In a car air-conditioning compressor, seven discharge ports of 6.5 mm lie on a 29.5 mm radius, evenly spaced, each covered by a finger of one flat spring-steel reed 0.4 mm thick. Design the stop that lies on this reed and limits its lift, up to 100 times a second, so that gas gets at least the port's own area and the reed's bending stays under its fatigue limit of about 750 MPa. An M6 bolt with a 10 mm nut clamps both at the centre, two 3 mm pins at 10 mm radius, 77° and 231° from one finger, keep them in line, and the chamber around has a 36 mm radius; 500,000 a year.

The reed should roll onto its stop and not fold over an edge. So the stop is a star with seven fingers, flat to a radius of about 9 mm, then bent at an 80 mm radius, and rising at 7 degrees from about 19 mm. On that bend the reed's surface sees 206,000 × 0.4 / 160 = 515 MPa. The finger roots will see more and need an endurance test.

Extended, flat and cone meet at 14 mm, so the lift at the port's centre is (29.5 − 14) × tan 7° = 1.9 mm. The open edge is then 20.4 × 1.9 = 39 mm², against 33 for the port.

The fingers are 9.6 mm wide and back the reed over the whole port. They end at 34.5 mm, 1.5 mm short of the chamber's wall, and the gaps between them let the gas out.

It is blanked from 2 mm DC01 and pressed into its cone in a second stroke. Mild steel will do, since only the reed has to spring. The pin holes have 0.2 mm of play.

CAD program (CadQuery, mm):

```python
"""Retainer."""

import cadquery as cq
from math import cos, hypot, radians, sin, tan


def polar(r, angle):
    return r * cos(radians(angle)), r * sin(radians(angle))


CYLINDERS = 7
STEP = 360 / CYLINDERS
BOLT_HOLE = 6.6
RETAINER_T = 2
REED_PINS, REED_PIN_D = [polar(10, k * STEP) for k in (1.5, 4.5)], 3
DISCHARGE_HOLE = (29.5, 6.5)
STAR_R = 14
RETAINER_ANGLE = 7
RETAINER_BEND = 80


def oblong(x0, x1, y0, y1, radius, height):
    return (
        cq.Workplane("XY")
        .center((x0 + x1) / 2, (y0 + y1) / 2)
        .rect(x1 - x0, y1 - y0)
        .extrude(height)
        .edges("|Z")
        .fillet(radius)
    )


def star(height):
    body = cq.Workplane("XY").circle(STAR_R + 3).extrude(height)
    finger = oblong(8, DISCHARGE_HOLE[0] + 5, -4.8, 4.8, 4.7, height)
    for k in range(CYLINDERS):
        body = body.union(finger.rotate((0, 0, 0), (0, 0, 1), k * STEP))
    # the corners between the fingers and the hub
    body = (
        body.edges("|Z")
        .filter(lambda e: hypot(e.Center().x, e.Center().y) < STAR_R + 4)
        .fillet(2)
    )
    bolt = cq.Workplane("XY").circle(BOLT_HOLE / 2).extrude(height)
    # two pins keep the fingers over their ports
    pins = cq.Workplane("XY").pushPoints(REED_PINS).circle(REED_PIN_D / 2 + 0.1).extrude(height)
    return body.cut(bolt).cut(pins)


def dish(z0, z1):
    """Flat in the middle, then rising as a cone."""
    rise = (45 - STAR_R) * tan(radians(RETAINER_ANGLE))
    bend = RETAINER_BEND * tan(radians(RETAINER_ANGLE / 2))  # from the corner to the ends of its arc
    dr, dz = polar(bend, RETAINER_ANGLE)
    return (
        cq.Workplane("XZ")
        .moveTo(0, z0)
        .lineTo(STAR_R - bend, z0)
        .tangentArcPoint((STAR_R + dr, z0 + dz), relative=False)
        .lineTo(45, z0 + rise)
        .lineTo(45, z1 + rise)
        .lineTo(STAR_R + dr, z1 + dz)
        .tangentArcPoint((STAR_R - bend, z1), relative=False)
        .lineTo(0, z1)
        .close()
        .revolve(360, (0, 0, 0), (0, 1, 0))
    )


retainer = star(10).intersect(dish(0, RETAINER_T))

result = retainer
```
